A flexible boot has to close the gap between the fixed chamber floor of a bead mill and its shaken platform, so that spills never reach the drive below. Heights are from the floor's top. The floor has a 44 mm hole, through which a 32 mm guide stands up to 9.5 mm and may shift 3 mm sideways. A clamping ring (65 mm inside, 94 mm outside) goes over the boot from above, with four M4 screws at (±28, ±28) mm in spacers 6 mm across and 1.6 mm high. The platform's neck, 60 mm across, lies at 51 to 56 mm in mid-stroke and moves 17 mm up and 15 mm down, up to 35 times a second for 800 hours; an ear clamp 5 mm wide holds the boot on it. The drive floats on springs, so guide and neck may also ride up to 4 mm higher or lower. Round the ring, a lift-out tray has a tapered wall, 100.2 mm across at 9.5 mm height, that must be sealed too. It meets 70% ethanol; 300 are needed a year.

Silicone bends easily, withstands ethanol and can be stripped off a mould core in spite of the folds, as the wall is only 1 mm. The boot is moulded in its mid-stroke shape, so it bends about equally far both ways.

Seven flanks hold about 92 mm of wall. The folded part is 35 mm high as moulded and at most 57 mm at the top of the stroke with the drive riding 4 mm high, so the wall unfolds but is never pulled tight. The folds lie between 38 and 62.5 mm diameter, which lets the clamping ring pass over them. Below them the bore is 41.6 mm and leaves 4.8 mm round the guide, more than its 3 mm of sideways movement. Riding high, the guide reaches 13.5 mm; the first inward fold, at 18 mm as moulded, then comes down to about 15 mm at the bottom of the stroke and stays above it.

The flange is 2 mm thick. The spacers stand in 6.2 mm holes and stop the ring at 1.6 mm, so the rubber is squeezed by 20% however hard the screws are tightened. Outside the ring, a thin lip rises 11 mm and flares to 101 mm. The tray's wall presses it in by 0.4 mm per side, which makes the second seal without another part. A plain 60 mm cuff fits the neck, where the ear clamp holds and seals it.

CAD program (build123d, mm):

```python
"""Boot."""

from math import copysign, sqrt
from build123d import *

T = 1.5
FOOT_H, BASE_T = 4, 10
FLOOR = FOOT_H + BASE_T
HEIGHT = 326
RAISE = 15
CHAMBER_Z = FLOOR + HEIGHT + RAISE
ISOLATOR_H = 30
BED_T, AXLE_H = 10, 63  # axle height of an IEC 63 motor
BED_Z = FLOOR + ISOLATOR_H + BED_T
AXLE_Z = BED_Z + AXLE_H
THROW = 16
ROD_L = 100
WRIST_Z = AXLE_Z + sqrt(ROD_L**2 - THROW**2)
SLIDER_L = 189
BOOT_SCREWS = [(x, y) for x in (-28, 28) for y in (-28, 28)]
BOOT_D = 99
BOOT_WALL = 1
BOOT_FLANGE = 2
BOOT_HOLE = 6.2
NECK_D = 60
NECK = (5.5, 11)
SOCKET_DEPTH = 3
PLATFORM_Z = WRIST_Z + SLIDER_L - SOCKET_DEPTH
BOOT_FOLDS = [(12, 12.5 + 5.5 * i, 2.2) if i % 2 else (34, 12.5 + 5.5 * i, 1.2) for i in range(6)]
BOOT_LINE = [(20.8, 1), (20.8, 9.2, 2.2), *BOOT_FOLDS, (NECK_D / 2, 44.5, 1.2), (NECK_D / 2, PLATFORM_Z + NECK[1] - CHAMBER_Z - T - 0.2)]
BOOT_LIP = [(BOOT_D / 2, 0), (BOOT_D / 2, 7), (50.5, 9.2), (50.5, 9.7), (49.6, 11), (49, 11), (48, 7.5), (48, BOOT_FLANGE)]
SUB = Mode.SUBTRACT
Z = Vector(0, 0, 1)


def rounded(*corners):
    """A polygon from corners (x, y) or (x, y, radius)."""
    with BuildSketch() as s:
        Polygon(*[c[:2] for c in corners], align=None)
        for x, y, r in sorted((c for c in corners if c[2:]), key=lambda c: c[2]):
            fillet(s.vertices().sort_by_distance((x, y))[0], r)
    return s.sketch


def inset(line, t=T):
    """A line of corners, moved t to its right."""
    points = [Vector(c[:2]) for c in line]
    ways = [(b - a).normalized() for a, b in zip(points, points[1:])]
    moved = []
    for p, c, a, b in zip(points, line, ways[:1] + ways, ways + ways[-1:]):
        q = p + (a + b).cross(Z) * t / (1 + a.dot(b))
        moved.append((q.X, q.Y, *[r + t * copysign(1, a.cross(b).Z) for r in c[2:]]))
    return moved


def bent(line, t=T):
    """The section of a sheet that is bent along a line."""
    return rounded(*line, *inset(line, t)[::-1])


def holes(places, d, plane=Plane.XY, depth=400):
    """Cuts holes into the current part, to both sides of the plane."""
    with Locations(*[plane.location * Pos(p) for p in places]):
        Cylinder(d / 2, 2 * depth, mode=SUB)


def turned(*corners):
    """A round piece about z, from the corners (radius, z) of its half section."""
    with BuildPart() as p:
        with BuildSketch(Plane.XZ):
            add(rounded(*corners))
        revolve(axis=Axis.Z)
    return p.part


with BuildPart() as p:
    with BuildSketch(Plane.XZ):
        add(bent(BOOT_LINE, BOOT_WALL))
    revolve(axis=Axis.Z)
    add(turned((BOOT_LINE[0][0], 0), *BOOT_LIP, (BOOT_LINE[0][0], BOOT_FLANGE)))
    holes(BOOT_SCREWS, BOOT_HOLE)

result = p.part
```
